A detachable wing needs a pin that fixes its angle and gives a sprung catch something to hold.

Measure from the joint face, positive into the detachable wing. That wing offers 30 mm of depth to hold the pin for good. On the fixed side the pin enters a metal guide of 6.3 mm bore from -1 to -56, then a clear bore down to -84. The catch is a 1.5 mm plate centred at -61. Its edge waits 1.7 mm above the pin's axis, can be pushed up to 4 mm, and springs back down. It must end up at least 0.8 mm below the pin's surface, still pressed by its spring.

The pin stands 93 mm behind the wing's joiner. Twisting of the wing loads it sideways with about 65 N, and the wing may pull outward with 40 N. It is fitted and removed at every call, often wet. We use 20 a year.

Bright 6 mm bar already fits the 6.3 mm guide, so I keep its drawn surface and turn only the ends and the groove. Stainless 303 machines freely and doesn't rust. The 0.3 mm of play, 93 mm from the joiner, lets the wing's angle move by less than 0.1 degree each way.

The pin is 102 mm long: 30 mm bonded into the wing and 72 mm on the fixed side. A 6 mm long cone narrows the nose to 2.4 mm. Its 1.2 mm radius passes under the waiting edge at 1.7 mm and then lifts the plate as the wing slides home.

The groove is centred on the plate, 91 mm from the bonded end. At 2.4 mm wide it takes the 1.5 mm plate with room for scatter. Its 4 mm neck stops the edge at 2 mm from the axis: 1 mm below the surface, and still above the plate's own rest, so the spring keeps pressing. In the neck, 40 N is only 3 MPa.

The model, in CadQuery:

```python
"""Wing pin. z runs from its bonded end to its nose"""

import cadquery as cq

LEAD_IN = 0.5
SADDLE_X = 492
PIN_D = 6
PIN_NECK = 4
PIN_SPAN = (473, 575)
PIN_GROOVE = 2.4
CATCH_X = SADDLE_X - 8
PIN_LENGTH, PIN_NOSE, PIN_GROOVE_Z = PIN_SPAN[1] - PIN_SPAN[0], (2.4, 6), PIN_SPAN[1] - CATCH_X


def about(middle, width):
    return middle - width / 2, middle + width / 2


def turned(*profile):
    """A piece turned about z, from its (radius, z) corners."""
    return cq.Workplane("XZ").polyline(profile).close().revolve(360, (0, 0), (0, 1))


r, (z0, z1) = PIN_D / 2, about(PIN_GROOVE_Z, PIN_GROOVE)

result = turned((0, 0), (r - LEAD_IN, 0), (r, LEAD_IN), (r, z0), (PIN_NECK / 2, z0), (PIN_NECK / 2, z1), (r, z1),
                (r, PIN_LENGTH - PIN_NOSE[1]), (PIN_NOSE[0] / 2, PIN_LENGTH), (0, PIN_LENGTH))
```
